Two landing skids under a spraying drone tend to spread when it lands hard. A bar at the front and another at the rear tie them together; the front one also carries two small radars.

What it meets, measured from its middle:
- An end fitting on each leg, with a round pocket of 17.6 mm bore, 21 mm deep. The pocket floors lie at ±171.3 mm. Each fitting has a cross hole for an M3 bolt, 8 mm from its floor.
- On the front bar only, two clamps 12 mm wide, centred at ±44 mm, which grip it all round and must be free to turn while the radars are aimed.

Pull in a hard landing is 340 N. Weight counts, since the machine flies. It gets wet and muddy. 600 a year; front and rear should be the same part.

The clamps must turn on the bar before they are tightened, so it is round. An 11/16 inch tube (17.46 mm) fits the 17.6 mm pockets as bought, without machining its outside.

It is 342.6 mm long and reaches both pocket floors. A 3.4 mm hole through each end, 8 mm in, takes the M3 bolt.

Strength is no issue. At the holes a 1.5 mm wall leaves 65 mm², so 340 N gives about 5 MPa, and the bolt presses the wall with 340 / (2 x 3 x 1.5) = 38 MPa. A solid bar would add weight for nothing.

The work is sawing and two drilled holes. Both holes lie in one plane, so a simple jig places them. The material is 6061-T6, anodised. The rear bar is identical and just carries no clamps.

The model, in OpenSCAD:

```openscad
// Crossbar.

$fn = 96;

CLEAR_3 = 3.4;
LEG_LEAN = 13;
TRACK = 518;
SKID_Z = 24;
BAR_D = 17.462;
BAR_WALL = 1.5;
BAR_Z = 287;
END_D = 22;
END_FLOOR = -27;
END_BOLT = -35;

BAR_HALF = TRACK / 2 - (BAR_Z - SKID_Z) * tan(LEG_LEAN) + END_FLOOR;
BAR_BOLT_X = BAR_HALF + END_BOLT - END_FLOOR;

eps = 0.1;

module bar() {
    difference() {
        rotate([0, 90, 0])
            cylinder(d = BAR_D, h = 2 * BAR_HALF, center = true);
        rotate([0, 90, 0])
            cylinder(d = BAR_D - 2 * BAR_WALL, h = 2 * (BAR_HALF + eps), center = true);
        for (x = [-BAR_BOLT_X, BAR_BOLT_X])
            translate([x, 0, 0])
                rotate([90, 0, 0])
                    cylinder(d = CLEAR_3, h = END_D, center = true);
    }
}

bar();
```
